- Bearing for one side of a motorised knuckle in a prosthetic hand; two share each joint.
- Datum: axle's centreline, distances from the joint's middle plane.
- Moving housing: cheek from 4.0 to 5.6 mm, with a 4 mm reamed hole. Inside the cheek, a fixed hub ends at 3.95 mm.
- Fixed fork: inner face at 6.6 mm. On the fingers it steps in to 5.75 mm, from 2.6 mm below the axle's centreline (away from the fingertip). The bearing must also centre the housing between the fork's two cheeks.
- Axle: hardened steel, 2.96 mm, fixed in the fork.
- Load on each bearing: 320 N at rest, 90 N while moving. Swings of 90° at up to 127°/s, about 1,000 a day.
- Greased once; splashes may reach it.
- 3,600 a year.

At 90 N and slow swings a plain bearing is enough, and a rolling one would not fit a 4 mm hole round a 3 mm axle. Phosphor bronze runs well on hardened steel and stands splashes. The bush is turned complete from bar.

The bore is 3 mm, 0.04 mm over the axle. Pressing the bush into its aluminium cheek closes it by about 0.015 mm, which leaves about 0.025 mm of running play, enough for slow greased swings. The shank is 4.025 mm for a light press fit. It is 1.4 mm long and so ends 0.2 mm inside the cheek, clear of the hub.

The flange fills the gap to the fork: 0.95 mm thick in 1.0 mm of room, which leaves 0.05 mm a side and centres the housing. At 5 mm across it clears the step of the finger forks by 0.1 mm. It also lengthens the bearing to 2.35 mm. The pressure is then 320 / (3 × 2.35) = 45 MPa at rest and 13 MPa in motion. Small chamfers lead the shank in.

CAD program (FreeCAD, mm):

```python
"""Pivot bush. Z runs along the axle's centreline, outward to the fork; z = 0 is the housing's outer face, 5.6 mm from the joint's middle plane."""

import FreeCAD as App
import Part
from FreeCAD import Vector

GRIP = 0.025
BREAK = 0.2
AXLE_D = 3
BUSH_D, BUSH_L, BUSH_FLANGE_D, BUSH_FLANGE_T = 4, 1.4, 5, 0.95


def turned(*corners):
    """A solid of revolution about Z from corners (diameter, z)."""
    points = [Vector(d / 2, 0, z) for d, z in corners]
    profile = Part.Face(Part.makePolygon(points + points[:1]))
    return profile.revolve(Vector(0, 0, 0), Vector(0, 0, 1), 360)


bore = AXLE_D
shank = BUSH_D + GRIP
length = BUSH_L
flange_d = BUSH_FLANGE_D
flange_t = BUSH_FLANGE_T

result = turned((bore, flange_t), (flange_d - 2 * BREAK, flange_t), (flange_d, flange_t - BREAK), (flange_d, 0), (shank, 0),
                (shank, BREAK - length), (shank - BREAK, -length), (bore, -length))
Part.show(result)
```
